- The hinge axis of a folding multirotor arm, turned through 93.5° by hand at each set-up.
- Hinge block: two cheeks 6 mm thick, 31 mm over their outer faces, 19 mm apart. The bore enters from the right cheek's outer face: 5 mm, reamed 29 mm deep, then 4.8 mm wide for 0.5 mm more.
- The bore ends on a 1.5 mm floor in the left cheek, with a 3.2 mm hole. An M3 x 6 button screw comes through it from outside, set in medium threadlocker.
- Arm: a fork of two prongs, each 4.45 mm thick, 18.9 mm over both, with 5 mm holes.
- Load: 880 N across the pin at full thrust, shared by the two prongs.
- It must neither turn in the block nor work out under vibration, and must come out for service.
- Wet grass and dust; 1,600 a year.

Bending decides the material. Half the load, 440 N, acts 5.3 mm from the thicker bearing's centre, and on a 4.97 mm shank that gives about 190 MPa. Soft stainless steel would be near its yield, so the pin is turned from 42CrMo4 and plated against rust.

The shank has 0.03 mm of play in the reamed holes. Its end is tapped M3, and the screw draws it onto the bore's floor; that clamps the pin against both turning and drifting. The clamp lasts only while the screw stays tight, so its thread takes medium threadlocker, which still yields to a hand key for service. For the screw to clamp the pin, the end must land before the head does, so the shank is 29.6 mm long in a 29.5 mm bore, and the 6 mm head stands 0.1 mm off the cheek.

The last millimetre tapers by 0.25 mm a side. It guides the pin through the fork and clears the narrower end of the bore.

While the screw is tightened, something must hold the pin. A 2.5 mm hexagon is broached into the head, over a pilot hole that gives the chips somewhere to go.

The part in build123d (millimetres):

```python
"""Pivot pin."""

from math import radians, tan
from build123d import *

M2, M2_5, M3 = 2, 2.5, 3
THREAD_PITCH = {M2: 0.4, M2_5: 0.45, M3: 0.5}
THREAD_DEEP, DRILL_DEEP = 7, 9.5  # blind holes: full thread, and core hole
BASE_W = 31
PIVOT_D = 5
PIVOT_PLAY = 0.03
PIVOT_FLOOR = 1.5  # the bore is blind in the left cheek, and the screw clamps the pin's end to this floor
PIN_HEAD_D, PIN_HEAD_H, PIN_CHAMFER = 6, 1, 0.3
PIN_L, PIN_TAPER, PIN_TAPER_L = BASE_W - PIVOT_FLOOR + 0.1, 0.25, 1  # the head stands just off the right cheek
PIN_KEY, PIN_KEY_DEEP, PIN_PILOT_D, PIN_PILOT_DEEP = 2.5, 2.5, 2.55, 4  # a hexagon socket holds it against its screw
UP = (Align.CENTER, Align.CENTER, Align.MIN)


def tapped_hole(size):
    """A blind tapped hole that goes down from z = 0, with the core drill's point."""
    core = (size - THREAD_PITCH[size]) / 2
    with BuildPart() as hole:
        with BuildSketch(Plane.XZ):
            Polygon((0, 0), (0, -DRILL_DEEP - core / tan(radians(59))), (core, -DRILL_DEEP), (core, -THREAD_DEEP), (size / 2, -THREAD_DEEP), (size / 2, 0), align=None)
        revolve(axis=Axis.Z)
    return hole.part


shank, head = (PIVOT_D - PIVOT_PLAY) / 2, PIN_HEAD_D / 2
with BuildPart() as pin:
    with BuildSketch(Plane.XZ):
        Polygon((0, -PIN_HEAD_H), (head, -PIN_HEAD_H), (head, 0), (shank, 0), (shank, PIN_L - PIN_TAPER_L), (shank - PIN_TAPER, PIN_L), (0, PIN_L), align=None)
    revolve(axis=Axis.Z)
    chamfer(pin.edges().filter_by(GeomType.CIRCLE).sort_by(Axis.Z)[0], PIN_CHAMFER)
    with Locations((0, 0, PIN_L)):
        add(tapped_hole(M3), mode=Mode.SUBTRACT)
    with BuildSketch(Plane.XY.offset(-PIN_HEAD_H)):
        RegularPolygon(PIN_KEY / 2, 6, major_radius=False)
    extrude(amount=PIN_KEY_DEEP, mode=Mode.SUBTRACT)
    with Locations((0, 0, -PIN_HEAD_H)):
        Cylinder(PIN_PILOT_D / 2, PIN_PILOT_DEEP, align=UP, mode=Mode.SUBTRACT)

result = pin.part
```
